Panel builders mark each relay with its circuit number, so the cap needs a blank marking plate that stays put yet can be levered out with a fingernail. The cap has a recess for it, 11.8 x 4.5 mm and 0.8 mm deep, with a nail notch at one end. In the recess's floor, 3.5 mm either side of its centre, are two round holes, 1.5 mm wide and 1.5 mm deep, with a small countersink. Below them the room is free for another 0.7 mm.

Nothing may stand above the cap's surface. V-0 plastic, 55 °C air. Two million a year.

The plate is 11.6 x 4.3 x 0.8 mm: flush with the cap, with 0.1 mm of play all round so that it drops in. Its corners are rounded by 0.2 mm. White PA6 V0 gives a light ground for the marking and is injection moulded with the pegs in one piece.

Two pegs, 7 mm apart and 1.6 mm long, are to hold it without glue, so that it can be taken out again. They are 1.4 mm across in 1.5 mm holes, and each has three half-round ribs, 0.2 mm wide, with their tips at 0.8 mm from the peg's axis. Only the ribs touch the hole; they crush as the peg goes in and so take up the scatter in hole size. A peg 0.05 mm thicker than its hole would jam all round, at roughly 30 MPa on 5 mm², which with a friction of 0.3 holds each peg with about 45 N, too much for a fingernail. The ribs are slim for the same reason: 0.5 mm wide and with their tips at 0.85 mm, they alone would hold each peg with over 20 N. As they are, they crush at about 50 MPa on 0.6 mm² and hold each peg with about 9 N; levered up at the plate's end, that takes about 9 N at the fingernail. The pegs pass the holes by only 0.1 mm, so they stay clear of whatever lies below.

The part in CadQuery (millimetres):

```python
"""Label, upside down: its marked face lies on z = 0 and the pegs point up."""

import cadquery as cq

CRUSH = 0.1  # height of the half-round ribs on the pegs
LABEL_W = 11.6
LABEL_L = 4.3
LABEL_T = 0.8
LABEL_PEGS = 7
LABEL_PEG = 1.5  # the cap's holes
PEG_CORE = LABEL_PEG - 0.1  # thinner than the hole, so that only the ribs touch it

label = (
    cq.Workplane("XY")
    .box(LABEL_W, LABEL_L, LABEL_T, centered=(True, True, False))
    .edges("|Z")
    .fillet(0.2)
)

# pegs with three crush ribs
ribs = (
    cq.Workplane("XY", origin=(0, 0, LABEL_T))
    .polarArray(PEG_CORE / 2, 90, 360, 3)
    .circle(CRUSH)
    .extrude(1.6)
)
peg = (
    cq.Workplane("XY", origin=(0, 0, LABEL_T))
    .circle(PEG_CORE / 2)
    .extrude(1.6)
    .union(ribs)
)
for x in (-LABEL_PEGS / 2, LABEL_PEGS / 2):
    label = label.union(peg.translate((x, 0, 0)))

result = label
```
